A motorcycle robot built by school pupils needs a flat base for its handlebar. Measured from the middle of the base, with x across the robot, it stands on two M3 posts at (±35, 15) mm, carries a circuit board on two M3 posts at (±15, 15), and takes the brackets of two upright grips with M3 screws at (±55, ±15). A pupil may lift the whole robot, 16 N, by one grip, which stands about 70 mm from the middle. Pupils also reuse this piece in builds of their own, where everything bolts together with M3 on a 10 mm grid. It's for indoor use, and we need 5,000 a year.

All eight fixing points fall on a 10 mm grid, so I fill the whole plate with that grid and the pupils get a general building plate. It is 116 x 36 mm, which leaves 3 mm from the outermost hole centres to the edge. Holes are 3.3 mm, clearance for M3. An extra row runs along each centre line.

The material is 1.6 mm FR4, drilled and routed by a board house. It needs no tooling, and changing the pattern costs nothing.

The worst section is the column of five holes at a post. Lifting by one grip bends it with 16 N x 35 mm = 560 N mm. The material left is 36 - 5 x 3.3 = 19.5 mm wide, so the section modulus is 19.5 x 1.6² / 6 = 8.3 mm³ and the stress 67 MPa. FR4 stands several times that. Corners are rounded to 1.5 mm for small hands.

The part in OpenSCAD (millimetres):

```openscad
// Handlebar plate.

$fn = 96;

PLATE = 1.6;  // FR4 laminate
HOLE = 3.3;  // clearance for M3
MARGIN = 3;  // last hole to the edge
PLATE_CORNER = 1.5;
HANDLEBAR_SPAN = [110, 30];

// Holes along a plate: every 10 mm from both ends, and three at 5 mm in the middle.
function grid(span) = [
    for (k = [0:5:span])
        let (p = k - span / 2)
        if (k % 10 == 0 || abs(p) <= 5) p
];

function outside(span) = [span.x + 2 * MARGIN, span.y + 2 * MARGIN];

module rounded_rectangle(size, corner) {
    offset(r = corner)
        square([size.x - 2 * corner, size.y - 2 * corner], center = true);
}

module field(span) {
    for (x = grid(span.x), y = grid(span.y))
        translate([x, y])
            children();
}

linear_extrude(height = PLATE)
    difference() {
        rounded_rectangle(outside(HANDLEBAR_SPAN), PLATE_CORNER);
        field(HANDLEBAR_SPAN)
            circle(d = HOLE);
    }
```
